This is the central body of a small geared servo; it carries the motor, the gear shafts' rear ends and the circuit board. Datum: output axis, and the board's inner face. Sizes are in mm as (across, along), with depth toward the front.

- Covers: 20 x 34 outline, axis 9.5 from one end; front joint at 11.4. The rear cover's spigot stands 0.55 inside the outline and ends at 0; its 1.25 holes take the ends of the board's posts. The gear cover's skirt is 0.45 thick and reaches back to 10.8.
- Motor: 12 diameter at (0, 17.3), depth 2.7 to 10.4; nose 5.57; clocking hole 1.0, 4.1 beyond its axis.
- Output bearing: 8 x 2, from 3.2.
- Bushes, outside x length: 2.0 x 1.0 at (-3.03, 13.20), front face 11.4; 2.2 x 1.2 at (-1.00, 8.30), 9.0; 2.5 x 2.2 at (4.17, 6.42), 5.3.
- Gear cover: 2 mm dowels at (-7.6, 3.6), (7.6, 14.8).
- Board: 1.3 holes at those places; 1.4 screws at (-7.2, 15.7), (7.2, 2.7).
- Through screws: 1.4 at (±7.6, -4.4 and 19.4). Mounting screws, which form their thread in this part: 2.0 at (±8, -7.5 and 22.5).
- Peak loads: bearing 75 N, largest bush 95 N.
- 50,000 a year.

Many seats at different depths, in a light body at this volume, call for injection moulding. PA6-GF30 is strong enough: the largest bush puts 95 / (2.5 × 2.2) = 17 MPa on its seat.

The board's room opens to the rear and the gear well to the front, with a 1 mm floor between them. The motor's chamber is 12.12 mm at its front end and widens with the draft, which leaves room for adhesive. A small pip enters the can's clocking hole.

The first bush overlaps the motor in plan, so it sits in the chamber's 1 mm front wall and stops on the can. The second stands on a post that runs into the motor's wall. The third shares a rib with the output bearing's boss.

Gear centres need closer limits than moulding gives, so the seats and dowel holes are bored afterwards: 0.05 mm under size for the bearing, 0.02 mm for bushes and dowels. Two 1.2 mm posts guide the board and locate the rear cover. Blind 1.4 mm holes beside the chamber even out the thick walls.

CAD program (FreeCAD, mm):

```python
"""Middle case. The output axis is at x = y = 0; z runs toward the front, and the board's inner face, the brief's datum, lies at z = 7.2."""

import math
import FreeCAD as App
import Part
from FreeCAD import Vector

WIDTH, LENGTH = 20, 34
AXIS_TO_END = 9.5
MIDDLE_Y = LENGTH / 2 - AXIS_TO_END
CORNER, EDGE = 0.8, 0.4  # chamfers of the corners and of the bearing seat's mouth
MOUNT_PATTERN, MOUNT_HOLE = (16, 30), 1.7  # pilot holes for 2 mm thread-forming screws
DRAFT = 0.6  # of the side walls, which are polished
WALL, RIB, FILLET, FLOOR_FILLET = 1.0, 0.8, 0.5, 0.3
SKIRT, SKIRT_HIGH, SLIP = 0.45, 0.7, 0.1  # stepped seams and their play a side
LEAD_IN, BREAK, CLEAR = 0.3, 0.1, 0.1  # chamfers of seats and of small edges, room between pieces
FINE_LEAD_IN = 0.2  # where a wall or journal is too thin for the full one
BOND = 0.12
GRIP = 0.02
CORING_D, CORING_PLACES = 1.4, [(7.8, 17.2), (5.6, 22.4)]  # blind holes on each side of the motor chamber, which even out the walls
BOARD_Z, BOARD_THICK = 6.4, 0.8
REAR_JOINT_Z = BOARD_Z + BOARD_THICK
FLOOR_Z = 11.5  # floor of the room for the board's parts
FRONT_JOINT_Z = 18.6
FRONT_SEAM_Z = FRONT_JOINT_Z - SKIRT_HIGH
REAR_RIM_Z = BOARD_Z + CLEAR
FRONT_INSET = (FRONT_SEAM_Z - REAR_RIM_Z) * math.tan(math.radians(DRAFT))
POCKET_Y = 9.2
SCREW_PATTERN = (15.2, 23.8)
SCREW_PILOT = 1.2
SCREW_CLEAR = 1.6
SCREW_BOSS_R = 1.7
DOWEL_D = 2
DOWEL_Z = 15.6
STAGES = [(0.2, 9, 42, 0.5), (0.2, 9, 44, 0.5), (0.25, 9, 35, 0.5), (0.3, 12, 39, 0.3)]
CENTRES = [module * (pinion + wheel) / 2 for module, pinion, wheel, _ in STAGES]
MOTOR_Y, THIRD_GEAR_ANGLE, SECOND_GEAR_ANGLE = 17.3, 57, 160
BUSHES = [(1.0, 2.0, 1.0), (1.2, 2.2, 1.2), (1.5, 2.5, 2.2)]  # bore, outside, length
BUSH_FACES_Z = [(FRONT_JOINT_Z, 21.3), (16.2, 21.3), (12.5, 20.3)]  # of the rear bush and of the front one, toward the gear
END_PLAY = 0.08
BUSH_EDGE = 0.05
JOURNAL_SHORT = END_PLAY + BUSH_EDGE  # of a blind bush's far end, so that the shoulder bears first
JOURNALS_PAST = [-JOURNAL_SHORT, LEAD_IN, LEAD_IN]  # how far the rear journals reach past their bushes; the first ends before the motor's can
OUTPUT_BEARING = (5, 8, 2, 0.8, 13)  # MR85: bore, outside, width, ball, balls
REAR_BEARING_Z = 10.4
BEARING_LIP_D = 7.2
BEARING_GRIP = 0.05
CAN_D = 12
CAN_FRONT_Z = FRONT_JOINT_Z - WALL
CHAMBER_D = CAN_D + BOND
CAN_NOSE_D = 5.6
CAN_PIP_D, CAN_PIP_R, CAN_PIP_HIGH = 1.0, 4.1, 0.5
KEY_ANGLE = 90
LEDGE_PATTERN, LEDGE_WIDE = (15.2, 11.2), 1.8  # beside the board's plug sockets, which a hand pushes
POST_D = 1.2
POST_LONG = 2.2
BOARD_SCREW_PATTERN, BOARD_SCREW_LONG, BOARD_BOSS_D = (14.4, 13.0), 4, 2.8


def polar(radius, angle, about=(0, 0)):
    return about[0] + radius * math.cos(math.radians(angle)), about[1] + radius * math.sin(math.radians(angle))


def heading(a, b):
    return math.degrees(math.atan2(b[1] - a[1], b[0] - a[0]))


def apex(a, b, from_a, from_b):
    """The point at these distances from a and b, to the left of the way from a to b."""
    base = math.dist(a, b)
    return polar(from_a, heading(a, b) + math.degrees(math.acos((from_a**2 + base**2 - from_b**2) / (2 * from_a * base))), a)


def pattern(size, middle_y):
    return [(i * size[0] / 2, middle_y + j * size[1] / 2) for i in (-1, 1) for j in (-1, 1)]


OUTPUT_AT, MOTOR_AT = (0, 0), (0, MOTOR_Y)
THIRD_AT = polar(CENTRES[3], THIRD_GEAR_ANGLE)
SECOND_AT = polar(CENTRES[2], SECOND_GEAR_ANGLE, THIRD_AT)
FIRST_AT = apex(SECOND_AT, MOTOR_AT, CENTRES[1], CENTRES[0])
GEARS_AT = [FIRST_AT, SECOND_AT, THIRD_AT]
MOUNTS_AT, SCREWS_AT = pattern(MOUNT_PATTERN, MIDDLE_Y), pattern(SCREW_PATTERN, MIDDLE_Y)
POSTS_AT = DOWELS_AT = pattern(LEDGE_PATTERN, POCKET_Y)[::3]  # on one diagonal, at the rear and at the front
BOARD_SCREWS_AT = pattern(BOARD_SCREW_PATTERN, POCKET_Y)[1:3]  # on the other


def rear_end_z(k):
    """Where the shaft of compound gear k begins."""
    return BUSH_FACES_Z[k][0] - BUSHES[k][2] - JOURNALS_PAST[k]


def rear_relief_z(k):
    return rear_end_z(k) - 2 * CLEAR


def outline(arcs, z, inset=0.0):
    """The closed wire at depth z through arcs of (centre, radius, start angle, end angle), joined by their tangents."""
    points = []
    for centre, radius, start, end in arcs:
        r = radius - math.copysign(inset, end - start)
        points.append([Vector(*polar(r, angle, centre), z) for angle in (start, (start + end) / 2, end)])
    edges = []
    for k, (first, middle, last) in enumerate(points):
        before = points[k - 1][2]
        if before.distanceToPoint(first) > 1e-6:
            edges.append(Part.LineSegment(before, first).toShape())
        edges.append(Part.Arc(first, middle, last).toShape())
    return Part.Wire(edges)


def drafted(arcs, wide_z, narrow_z):
    """The outline as a prism that narrows by the draft from one depth to the other."""
    inset = abs(narrow_z - wide_z) * math.tan(math.radians(DRAFT))
    return Part.makeLoft([outline(arcs, wide_z), outline(arcs, narrow_z, inset)], True, True)


def hollow(arcs, mouth_z, floor_z):
    """A drafted room with a fillet round its floor."""
    room = drafted(arcs, mouth_z, floor_z)
    return room.makeFillet(FLOOR_FILLET, [e for e in room.Edges if abs(e.CenterOfMass.z - floor_z) < SLIP])


def cylinder(diameter, at, z0, z1):
    return Part.makeCylinder(diameter / 2, z1 - z0, Vector(*at, z0))


def tapered(diameter, at, wide_z, narrow_z, taper=DRAFT):
    """A round prism that narrows from one depth to the other."""
    high = abs(narrow_z - wide_z)
    narrow_r = diameter / 2 - high * math.tan(math.radians(taper))
    return Part.makeCone(diameter / 2, narrow_r, high, Vector(*at, wide_z), Vector(0, 0, narrow_z - wide_z))


def link(a, b, wide):
    angle = heading(a, b)
    return [(b, wide / 2, angle - 90, angle + 90), (a, wide / 2, angle + 90, angle + 270)]


def case_outline(inset, z):
    x, y = WIDTH / 2 - inset, LENGTH / 2 - inset
    c = CORNER - inset * (2 - math.sqrt(2))
    corners = [(x, c - y), (x, y - c), (x - c, y), (c - x, y), (-x, y - c), (-x, c - y), (c - x, -y), (x - c, -y)]
    points = [Vector(px, MIDDLE_Y + py, z) for px, py in corners]
    return Part.makePolygon(points + points[:1])


def room_outline(inset=0.0):
    """The inside of the case, between the four corner blocks that hold the screws and mounting holes."""
    boss_r = SCREW_BOSS_R + inset
    screw_x, screw_y = SCREW_PATTERN[0] / 2, SCREW_PATTERN[1] / 2
    wall_x, wall_y = WIDTH / 2 - WALL - inset - FILLET, LENGTH / 2 - WALL - inset - FILLET
    block_x, block_y = screw_x - boss_r - FILLET, screw_y - boss_r - FILLET
    half = [
        (wall_x, block_y, FILLET, 0, 90),
        (screw_x, screw_y, boss_r, 270, 180),
        (block_x, wall_y, FILLET, 0, 90),
        (-block_x, wall_y, FILLET, 90, 180),
        (-screw_x, screw_y, boss_r, 0, -90),
        (-wall_x, block_y, FILLET, 90, 180),
    ]
    return [((side * x, MIDDLE_Y + side * y), r, start + turn, end + turn) for side, turn in ((1, 0), (-1, 180)) for x, y, r, start, end in half]


def well_outline():
    """The gear well, which lies beside the motor chamber and round the seats of the two dowels."""
    seat = DOWEL_D + 2 * RIB
    (left_x, left_y), (right_x, right_y) = DOWELS_AT
    wall_x = WIDTH / 2 - WALL - FRONT_INSET - FILLET
    chamber_r = CHAMBER_D / 2 + RIB
    # centres of the fillets at the top of the well, on the right and on the left
    right_top = right_y - seat / 2 - FILLET
    left_top = MOTOR_Y - 2 * WALL - FILLET
    right = (math.sqrt((chamber_r + FILLET) ** 2 - (MOTOR_Y - right_top) ** 2), right_top)
    left = (-math.sqrt((chamber_r + FILLET) ** 2 - (MOTOR_Y - left_top) ** 2), left_top)
    return [
        ((wall_x, right_top), FILLET, 0, 90),
        (right, FILLET, 90, heading(right, MOTOR_AT)),
        (MOTOR_AT, chamber_r, heading(MOTOR_AT, right), heading(MOTOR_AT, left)),
        (left, FILLET, heading(left, MOTOR_AT), 90),
        ((-wall_x, left_top), FILLET, 90, 180),
        ((-wall_x, left_y + seat / 2 + FILLET), FILLET, 180, 270),
        ((left_x, left_y), seat / 2, 90, -90),
        ((-wall_x, left_y - seat / 2 - FILLET), FILLET, 90, 180),
        *room_outline(FRONT_INSET)[6:],
    ]


def to_wall(at, wide):
    """A boss that runs on into the nearer side wall."""
    reach = WIDTH / 2 - WALL + FILLET / 2
    boss = drafted(link(at, (math.copysign(WIDTH, at[0]), at[1]), wide), FLOOR_Z, REAR_JOINT_Z)
    return boss.common(Part.makeBox(2 * reach, LENGTH, FRONT_JOINT_Z, Vector(-reach, -AXIS_TO_END, 0)))


def mouth(at, diameter, z, inward, size=LEAD_IN):
    """The cone that chamfers a hole's mouth at depth z; inward is 1 if the hole runs toward the front."""
    return Part.makeCone(diameter / 2 + size, diameter / 2, size, Vector(*at, z), Vector(0, 0, inward))


bearing_d, well_z, chamber_z = OUTPUT_BEARING[1] - BEARING_GRIP, FLOOR_Z + WALL, REAR_JOINT_Z
second_boss, third_boss = (BUSHES[k][1] + 2 * RIB for k in (1, 2))

# body, with a skirt at the rear and a spigot at the front
case = Part.makeLoft([case_outline(0, REAR_RIM_Z), case_outline(FRONT_INSET, FRONT_SEAM_Z)], True, True)
spigot_inset = FRONT_INSET + SKIRT + SLIP
spigot = Part.makeLoft([
    case_outline(spigot_inset, FRONT_SEAM_Z),
    case_outline(spigot_inset, FRONT_JOINT_Z - FINE_LEAD_IN),
    case_outline(spigot_inset + FINE_LEAD_IN, FRONT_JOINT_Z),
], True, True)
case = case.fuse(spigot).removeSplitter()
case = case.cut(Part.Face(case_outline(SKIRT, BOARD_Z)).extrude(Vector(0, 0, BOARD_THICK)))

# room for the board's parts; the board lies on two ledges with posts and on two screw bosses
case = case.cut(hollow(room_outline(), REAR_JOINT_Z, FLOOR_Z))
for places, wide in ((POSTS_AT, LEDGE_WIDE), (BOARD_SCREWS_AT, BOARD_BOSS_D)):
    for at in places:
        case = case.fuse(to_wall(at, wide)).removeSplitter()
post_end_z = REAR_JOINT_Z - POST_LONG
for at in POSTS_AT:
    post = cylinder(POST_D, at, post_end_z + LEAD_IN, REAR_JOINT_Z)
    tip = Part.makeCone(POST_D / 2 - LEAD_IN, POST_D / 2, LEAD_IN, Vector(*at, post_end_z))
    case = case.fuse(post.fuse(tip)).removeSplitter()
for at in BOARD_SCREWS_AT:
    case = case.cut(cylinder(SCREW_PILOT, at, REAR_JOINT_Z, REAR_JOINT_Z + BOARD_SCREW_LONG))
    case = case.cut(mouth(at, SCREW_PILOT, REAR_JOINT_Z, 1, BREAK))

# gear well, with a post for the second gear's rear bush
case = case.cut(hollow(well_outline(), FRONT_JOINT_Z, well_z))
case = case.fuse(drafted(link(SECOND_AT, MOTOR_AT, second_boss), FLOOR_Z, BUSH_FACES_Z[1][0])).removeSplitter()

# motor chamber, with a pilot for the can's nose and a pip that clocks the can
chamber_mouth = CHAMBER_D + 2 * (CAN_FRONT_Z - chamber_z) * math.tan(math.radians(DRAFT))
case = case.cut(tapered(chamber_mouth, MOTOR_AT, chamber_z, CAN_FRONT_Z))
case = case.cut(cylinder(CAN_NOSE_D, MOTOR_AT, CAN_FRONT_Z, FRONT_JOINT_Z))
case = case.cut(mouth(MOTOR_AT, CAN_NOSE_D, CAN_FRONT_Z, 1))
pip_at = polar(CAN_PIP_R, KEY_ANGLE, MOTOR_AT)
case = case.fuse(tapered(CAN_PIP_D - CLEAR, pip_at, CAN_FRONT_Z, CAN_FRONT_Z - CAN_PIP_HIGH, 2 * DRAFT)).removeSplitter()

# seat of the rear output bearing, ribbed to the boss of the third gear's rear bush
seat_z = REAR_BEARING_Z - RIB
case = case.fuse(cylinder(bearing_d + 2 * WALL, OUTPUT_AT, seat_z, FLOOR_Z)).removeSplitter()
rib = Part.Face(outline(link(OUTPUT_AT, THIRD_AT, third_boss - 2 * FILLET), seat_z)).extrude(Vector(0, 0, FLOOR_Z - seat_z))
case = case.fuse(rib).removeSplitter()
case = case.fuse(cylinder(third_boss, THIRD_AT, rear_relief_z(2) - RIB, FLOOR_Z)).removeSplitter()
case = case.cut(cylinder(bearing_d, OUTPUT_AT, REAR_BEARING_Z, well_z))
case = case.cut(cylinder(BEARING_LIP_D, OUTPUT_AT, REAR_JOINT_Z, well_z))
case = case.cut(mouth(OUTPUT_AT, bearing_d, well_z, -1, EDGE))

# seats of the rear bushes, with room for the journals' ends; the first bush stops on the motor's can
for k, (at, (bore, outside, long), (face_z, _)) in enumerate(zip(GEARS_AT, BUSHES, BUSH_FACES_Z)):
    case = case.cut(cylinder(outside - GRIP, at, face_z - (long if k else long + CLEAR), face_z))
    case = case.cut(mouth(at, outside - GRIP, face_z, -1, FINE_LEAD_IN))
    if k:
        case = case.cut(cylinder(bore + LEAD_IN, at, rear_relief_z(k), face_z))
for at in DOWELS_AT:
    case = case.cut(cylinder(DOWEL_D - GRIP, at, DOWEL_Z, FRONT_JOINT_Z))
    case = case.cut(mouth(at, DOWEL_D - GRIP, FRONT_JOINT_Z, -1, FINE_LEAD_IN))

# coring beside the motor chamber and under the dowels
for at in [*DOWELS_AT, *[(side * x, y) for x, y in CORING_PLACES for side in (-1, 1)]]:
    case = case.cut(tapered(CORING_D, at, FRONT_JOINT_Z, well_z))
for at in MOUNTS_AT:
    case = case.cut(cylinder(MOUNT_HOLE, at, BOARD_Z, FRONT_JOINT_Z))
for at in SCREWS_AT:
    case = case.cut(cylinder(SCREW_CLEAR, at, BOARD_Z, FRONT_JOINT_Z))

result = case.removeSplitter()
Part.show(result)
```
